The turret of a small arm turns on an upright spindle and holds the shoulder joint, its drive and the base's motor. Heights count from the plate below, and places from the spindle's axis: the spindle's flange (46 mm, four M4 threads on a 37 circle, 22 pilot) ends at 45; the level shoulder axis is 24 behind and 84 up, on two 32006 bearings (55 outside, 44 over both) that begin 31 to the right, with a hub 52 across and 50 wide in the middle and a 57 mm gearbox to the left, whose mount has two M5 screws 92 apart, 72 to the left, and two M4 screws 56 apart, 45 to the left, both pairs astride the shoulder axis; a skirt hangs below on three M3 screws on a 159 circle; the base's 4 mm stop pin and 5 mm Hall switch sit 36 from the spindle's axis, 25 and 55 degrees to the left of ahead; the 42 mm base motor stands shaft down, 111 away and 72.5 degrees to the right of ahead, and needs 6 mm of radial travel. The drive twists its mount with up to 28 N m, the shoulder must stop at 63 degrees back and 83 forward, and two are built a year on a printer of 250 x 210 mm.

Everything hangs on a floor 15 thick and one wall. I print them as one piece in PETG, floor down; at 246 x 168 it just fits the bed.

The wall is 40 thick to house both shoulder bearings. At 118 high it leaves 6.5 over their 55 mm seats, which print lying and are therefore milled round in one set-up.

The shoulder is kept low. A trough of 29.5 radius in the floor clears the gearbox by at least 1 mm and still leaves 9.5 of floor.

The gearbox's mount pulls on its M5 screws with 28 / 0.092 = 304 N. Their inserts are set from below, so that the screws draw them against a shoulder instead of out of the plastic.

The base motor stands on a shelf outside the wall, in slots along the belt's line: 5 mm inward to loop the belt on, 1 outward to tension it. Two blocks on the floor meet the hub's flanks at the ends of the shoulder's travel. At the front, though, the hub would land on a sharp trough edge first, at 82.6 degrees: at 83 such an edge is 0.09 mm too high. It is therefore bevelled, 3 wide and 1 deep, which clears the flank by 0.28 mm, so that the block takes the stop.

CAD program (FreeCAD, mm):

```python
"""Turret."""

import math

import FreeCAD as App
import Part
from FreeCAD import Vector

Y, Z = Vector(0, 1, 0), Vector(0, 0, 1)


def polar(r, angle):
    return r * math.cos(math.radians(angle)), r * math.sin(math.radians(angle))


def ring(d, angles=(45, 135, 225, 315)):
    return [polar(d / 2, a) for a in angles]


def square(side):
    return [(i * side / 2, j * side / 2) for i in (-1, 1) for j in (-1, 1)]


def on_y(points, y):
    return [Vector(x, y, z) for x, z in points]


def on_z(points, z):
    return [Vector(x, y, z) for x, y in points]


def about(centre, points):
    return [(centre[0] + a, centre[1] + b) for a, b in points]


def pitch_radius(teeth, form):
    return teeth * form["pitch"] / (2 * math.pi)


def centres(form, large, small, belt):
    """The distance between the axes at which a belt of so many teeth is taut."""
    r1, r2, c = pitch_radius(large, form), pitch_radius(small, form), belt * form["pitch"] / 2
    for _ in range(30):
        a = math.asin((r1 - r2) / c)
        c = (belt * form["pitch"] - r1 * (math.pi + 2 * a) - r2 * (math.pi - 2 * a)) / (2 * math.cos(a))
    return c


CLEAR = {2: 2.5, 3: 3.4, 4: 4.5, 5: 5.5}  # clearance holes
HEAD_ROOM = {2: 4.8, 3: 6.2, 4: 7.8, 5: 9.5}  # counterbores
INSERT_L = {3: 5, 4: 6, 5: 8}  # heat-set inserts, in holes of d + 1
SLIP = 0.2  # play on the diameter where a print slips on
PRESS = 0.08  # by which a printed seat is tight; each outer ring is also shut in between its ledge and the shaft's shoulder
LEAD_IN = 0.5
BED_TURN = 90
GT2 = dict(pitch=2)
J1_RANGE = 150
J2_RANGE = (-60, 80)
OVERRUN = 3
TAPER_D = 55
TAPER_T = 17
TAPER_LEDGE = 49
TAPER_SPAN = 44
PILOT_D = 22
FLANGE_PCD = 37
FLANGE_BOLTS = ring(FLANGE_PCD)
FLANGE_GRIP = 4.5
MOTOR = 42.3
MOTOR_BOLTS = square(31)
MOTOR_PILOT = 22
PINION_TEETH = 20
TENSION = 2  # length of the slots
J1_SLACK = 5  # by which the base motor slides inward; the belt passes its pulley's flange from 3.4 on
FLOOR_Z, FLOOR_TOP, TURRET_R, TURRET_FAR, FLOOR_CORNERS = 45, 60, 84, 119, (70, 5)
WALL_Y, WALL_TOP, WALL_R, WALL_CORNER = (-71, -31), 118, 52, 15
SHELF_X, SHELF_Y, SHELF_R, MOTOR_SUNK = 12, -127, 48, 2
SKIRT_WALL = 9
SKIRT_SCREWS = ring(2 * TURRET_R - SKIRT_WALL, (30, 85, 160))
J1_TEETH = 144
J1_BELT = 200
J1_MOTOR_ANGLE = -72.5
J1_MOTOR = polar(centres(GT2, J1_TEETH, PINION_TEETH, J1_BELT), J1_MOTOR_ANGLE)
J1_STOP_R = 36
J1_PIN_ANGLE = 25
J1_PIN_OUT = 5
J1_PIN, J1_SENSOR = (polar(J1_STOP_R, J1_PIN_ANGLE + a) for a in (0, 180 - J1_RANGE))
SENSOR_D = 5
J2_AT, TROUGH_R = (-24, 84), 29.5
BEVEL_W, BEVEL_FALL = 3, 4.5  # on the trough's front edge, which the hub would meet before its stop; the slope falls 4.5 to the trough's middle, and so meets its side 1 below the floor's top
J2_STOP_Z, J2_STOP_W = ((30, 52), (48, 70)), 26  # where the hub's flanks meet the rear and the front stop on the floor
RELIEF_X, RELIEF_W, RELIEF_DEEP, RELIEF_R = 56, 62, 9, 5  # a recess in the floor, open to the front, takes the leads and the tie on the arm's edge when the arm lies on its front stop
MOUNT_SCREWS = [(s * 28, 45) for s in (-1, 1)]  # hold the drive's overhang
WING_SCREWS = [(s * 46, 72) for s in (-1, 1)]  # M5, in line with the mount's plate that the gearbox is screwed to: 28 N m pulls one with 300 N
ARM_W = 52
STRIKER_D = 4
STRIKER_L = 16
TIES = {"turret": (Vector(-91, 80, 52.5), Z, 21)}  # cable ties: middle, axis, diameter


def prism(points, way):
    return Part.Face(Part.makePolygon([*points, points[0]])).extrude(way)


def edges_at(shape, *middles):
    """The edges whose middles are at these points."""
    return [e for e in shape.Edges if any((e.CenterOfMass - Vector(*m)).Length < 0.01 for m in middles)]


def bore(points, way, d, depth):
    return [Part.makeCylinder(d / 2, depth, p, way) for p in points]


def lead_in(point, way, d):
    return [Part.makeCone(d / 2 + LEAD_IN, d / 2, LEAD_IN, point, way)]


def seat(point, way, d, depth):
    return bore([point], way, d, depth) + lead_in(point, way, d)


def counterbore(points, way, m, head, through):
    return bore(points, way, HEAD_ROOM[m], head) + bore(points, way, CLEAR[m], through)


def insert_holes(points, way, m, depth=None):
    return bore(points, way, m + 1, depth or INSERT_L[m] + 3)


def slots(points, way, along, d, depth, travel=TENSION):
    """Holes drawn out by the tensioning travel."""
    holes = []
    across = way.cross(along) * (d / 2)
    for p in points:
        start, end = p - along * (travel / 2), p + along * (travel / 2)
        outline = Part.Wire([
            Part.LineSegment(start - across, end - across).toShape(),
            Part.Arc(end - across, end + along * (d / 2), end + across).toShape(),
            Part.LineSegment(end + across, start + across).toShape(),
            Part.Arc(start + across, start - along * (d / 2), start - across).toShape(),
        ])
        holes.append(Part.Face(outline).extrude(way * depth))
    return holes


def taper_seats(shoulder, way):
    """The seats of two cups back to back; way leads from the spindle's shoulder into the housing."""
    at = lambda depth: shoulder + way * depth
    return [
        *bore([at(-10)], way, TAPER_LEDGE, TAPER_SPAN + 20),
        *bore([at(TAPER_T)], -way, TAPER_D - PRESS, TAPER_T + 1),
        *bore([at(TAPER_SPAN - TAPER_T)], way, TAPER_D - PRESS, TAPER_T + 6),
    ]


def tie_channel(point, way, d):
    """The tunnel under a face that a cable tie is threaded through."""
    start = point - way * 1.6
    outer = Part.makeCylinder(d / 2 + 1.6, 3.2, start, way)
    return [outer.cut(Part.makeCylinder(d / 2, 3.2, start, way))]


def along_bed(part):
    """Turns a piece that is longest along y, so that it fits the printer's bed."""
    return part.rotated(Vector(0, 0, 0), Z, BED_TURN)


def hub_stop(angle):
    """The outline of the block that the hub's flank meets when the shoulder stands at that angle."""
    face = [about(J2_AT, about(polar(math.copysign(ARM_W / 2, angle), -angle), [polar(z, 90 - angle)]))[0] for z in J2_STOP_Z[angle > 0]]
    return [*face, *[(x, FLOOR_TOP) for x, _ in face[::-1]]]


belt_way, travel = Vector(*polar(1, J1_MOTOR_ANGLE), 0), J1_SLACK + TENSION / 2
middle = about(J1_MOTOR, [polar(TENSION / 2 - travel / 2, J1_MOTOR_ANGLE)])[0]
floor_t = FLOOR_TOP - FLOOR_Z

wall = Part.makeBox(2 * TURRET_R, WALL_Y[1] - WALL_Y[0], WALL_TOP - FLOOR_Z, Vector(-TURRET_R, WALL_Y[0], FLOOR_Z))
wall = wall.makeFillet(WALL_R, edges_at(wall, (TURRET_R, sum(WALL_Y) / 2, WALL_TOP)))
wall = wall.makeFillet(WALL_CORNER, edges_at(wall, (-TURRET_R, WALL_Y[0], (FLOOR_Z + WALL_TOP) / 2)))

floor = prism(on_z([(SHELF_X, WALL_Y[1]), (SHELF_X, SHELF_Y), (TURRET_R, SHELF_Y), (TURRET_R, TURRET_FAR), (-TURRET_R, TURRET_FAR), (-TURRET_R, WALL_Y[1])], FLOOR_Z), Z * floor_t)
for x, y, r in ((TURRET_R, SHELF_Y, SHELF_R), (TURRET_R, TURRET_FAR, FLOOR_CORNERS[0]), (-TURRET_R, TURRET_FAR, FLOOR_CORNERS[1])):
    floor = floor.makeFillet(r, edges_at(floor, (x, y, (FLOOR_Z + FLOOR_TOP) / 2)))

stops = [prism(on_y(hub_stop(angle), WALL_Y[1]), Y * J2_STOP_W) for angle in (J2_RANGE[0] - OVERRUN, J2_RANGE[1] + OVERRUN)]
turret = wall.fuse(floor).removeSplitter()
for stop in stops:
    turret = turret.fuse(stop).removeSplitter()

bevel_end = J2_AT[0] + math.sqrt(TROUGH_R**2 - (J2_AT[1] - FLOOR_TOP) ** 2) + BEVEL_W
bevel = prism(on_y([(J2_AT[0], FLOOR_TOP), (J2_AT[0], FLOOR_TOP - BEVEL_FALL), (bevel_end, FLOOR_TOP)], WALL_Y[1]), Y * (TURRET_FAR - WALL_Y[1]))

relief = Part.makeBox(TURRET_R - RELIEF_X, RELIEF_W, RELIEF_DEEP, Vector(RELIEF_X, WALL_Y[1], FLOOR_TOP - RELIEF_DEEP))
relief = relief.makeFillet(RELIEF_R, edges_at(relief, *[(RELIEF_X, y, FLOOR_TOP - RELIEF_DEEP / 2) for y in (WALL_Y[1], WALL_Y[1] + RELIEF_W)]))

motor_x, motor_y = MOTOR + 6, MOTOR + 2 * J1_SLACK + 1
motor_recess = Part.makeBox(motor_x, motor_y, MOTOR_SUNK, Vector(J1_MOTOR[0] - 2 - motor_x / 2, J1_MOTOR[1] - motor_y / 2, FLOOR_TOP - MOTOR_SUNK))

cuts = [
    *bore(on_y([J2_AT], WALL_Y[1]), Y, 2 * TROUGH_R, TURRET_FAR - WALL_Y[1]),  # trough for hub and gearbox
    bevel,  # bevel on the trough's front edge
    relief,
    *taper_seats(on_y([J2_AT], WALL_Y[1])[0], -Y),
    *lead_in(on_y([J2_AT], WALL_Y[1])[0], -Y, TAPER_D),
    *lead_in(on_y([J2_AT], WALL_Y[0])[0], Y, TAPER_D),
    motor_recess,
    *slots(on_z([middle], FLOOR_Z), Z, belt_way, MOTOR_PILOT + 1, floor_t, travel),
    *slots(on_z(about(middle, MOTOR_BOLTS), FLOOR_Z), Z, belt_way, CLEAR[3], floor_t, travel),
    *seat(Vector(0, 0, FLOOR_Z), Z, PILOT_D + SLIP, floor_t),
    *counterbore(on_z(FLANGE_BOLTS, FLOOR_TOP), -Z, 4, floor_t - FLANGE_GRIP, floor_t),
    *counterbore(on_z(SKIRT_SCREWS, FLOOR_TOP), -Z, 3, 4, floor_t),
    *insert_holes(on_z(about((J2_AT[0], 0), MOUNT_SCREWS), FLOOR_TOP), -Z, 4, 11),
    *insert_holes(on_z(about((J2_AT[0], 0), WING_SCREWS), FLOOR_Z), Z, 5, INSERT_L[5]),  # from below: the screws pull them against a shoulder
    *bore(on_z(about((J2_AT[0], 0), WING_SCREWS), FLOOR_TOP), -Z, CLEAR[5] - SLIP, floor_t),
    *bore(on_z([J1_SENSOR], FLOOR_TOP), -Z, SENSOR_D + SLIP, floor_t),
    *seat(Vector(*J1_PIN, FLOOR_Z), Z, STRIKER_D + SLIP, STRIKER_L - J1_PIN_OUT),
    *tie_channel(*TIES["turret"]),
]
for tool in cuts:
    turret = turret.cut(tool)

result = along_bed(turret.removeSplitter())
Part.show(result)
```
